We need the first gear of a small robot's drive, 20,000 a year, to sit on a motor's knurled 2 mm shaft that stands 6.5 mm out of the motor's face. Measured from that face, the motor's boss ends at 1.5 mm, two screw heads leave a free circle 8 mm across up to 3.2 mm, another screw head crosses the axis at 7.5 mm, and the mating 50-tooth nylon wheel of module 0.5 runs from 3.8 to 6.0 mm at a centre distance of 15.5 mm; its profile shift can be chosen to suit. The shaft turns at up to 7,000 rpm, stalls at 15 mN m and reverses often, in grease.

A centre distance of 15.5 mm with a 50-tooth wheel leaves 12 teeth. Standard 20 degree teeth would be undercut at that number, so I shift the profile out by 0.4 of the module and let the wheel take the opposite shift. The centre distance stays standard.

At stall the teeth carry 15 mN m / 3 mm = 5 N, which is little. Acetal suits the speed and runs well against nylon, and moulding makes teeth and bore in one shot.

The tips measure 7.3 mm across and pass between the screw heads. The pinion runs from 2.5 to 6.5 mm: clear of the boss, past the wheel on both sides, flush with the shaft's end and 1 mm short of the screw beyond it.

The bore is 0.08 mm under the shaft, for the knurl to bite, and 1.6 mm of plastic remains under the roots. A chamfer on the motor's side starts it on the shaft.

The part in build123d (millimetres):

```python
"""Pinion. The motor's face is at z = -10.5, and z points away from the motor along its shaft."""

import math
from functools import cache
from build123d import *

DRAFT = 0.6  # degrees, on posts unless told otherwise; this pinion's teeth and bore are straight
MODULE, PRESSURE_ANGLE, SHIFT, BACKLASH = 0.5, 20, 0.4, (0.03, 0.08)  # backlash: off a pinion's tooth, off a wheel's
PINION_ADDENDUM, ROOT_R = 0.9 * MODULE, 0.3 * MODULE
PINION_TEETH = 12
PINION_Z = (-8, -4)
MOTOR_SHAFT_D = 2
PRESS = 0.08


def polar(at, radius, angle):
    return at[0] + radius * math.cos(math.radians(angle)), at[1] + radius * math.sin(math.radians(angle))


SIDES = (1, -1)


def posts(places, d, start, end, draft=DRAFT):
    """Round posts or pins, d across at height start, narrowing toward end."""
    length = abs(end - start)
    tip = d / 2 - length * math.tan(math.radians(draft))
    planes = [Plane((*at, start), z_dir=(0, 0, end - start)) for at in places]
    return Compound([Solid.make_cone(d / 2, tip, length, p) if draft else Solid.make_cylinder(d / 2, length, p) for p in planes])


def drill(places, d, start, end, draft=0):
    add(posts(places, d, start, end, draft), mode=Mode.SUBTRACT)


@cache
def gear_outline(teeth):
    """Involute teeth with rounded roots, the first on +x. Pinions are shifted out and wheels in, so the centre distances stay standard."""
    shift, addendum, thinned = (SHIFT, PINION_ADDENDUM, BACKLASH[0]) if teeth == PINION_TEETH else (-SHIFT, MODULE, BACKLASH[1])
    pitch, alpha = MODULE * teeth / 2, math.radians(PRESSURE_ANGLE)
    base, tip, root = pitch * math.cos(alpha), pitch + addendum + MODULE * shift, pitch - MODULE * (1.25 - shift)
    thick = MODULE * (math.pi / 2 + 2 * shift * math.tan(alpha)) - thinned
    foot = base if base > root + ROOT_R else root

    def flank(k, side, r):
        roll = math.acos(min(base / r, 1))
        half = thick / (2 * pitch) + math.tan(alpha) - alpha - math.tan(roll) + roll
        return polar((0, 0), r, 360 * k / teeth + side * math.degrees(half))

    with BuildSketch() as outline:
        with BuildLine():
            for k in range(teeth):
                for side in SIDES:
                    ThreePointArc(*(flank(k, side, r) for r in (foot, (foot + tip) / 2, tip)))
                    if foot > root:
                        Line(flank(k, side, root), flank(k, side, foot))
                Line(flank(k, -1, tip), flank(k, 1, tip))
                Line(flank(k, 1, root), flank(k + 1, -1, root))
        make_face()
        fillet([v for v in outline.vertices() if math.hypot(v.X, v.Y) < root + 0.01], ROOT_R)
    return outline.sketch.faces()[0]


def toothed(teeth, start, end):
    return Solid.extrude(gear_outline(teeth).moved(Location((0, 0, start))), (0, 0, end - start))


@cache
def make_pinion():
    with BuildPart() as pinion:
        add(toothed(PINION_TEETH, *PINION_Z))
        drill([(0, 0)], MOTOR_SHAFT_D - PRESS, *PINION_Z)
        chamfer(pinion.edges().filter_by(lambda e: e.is_closed).sort_by(Axis.Z)[0], 0.3)
    return pinion.part


result = make_pinion()
```
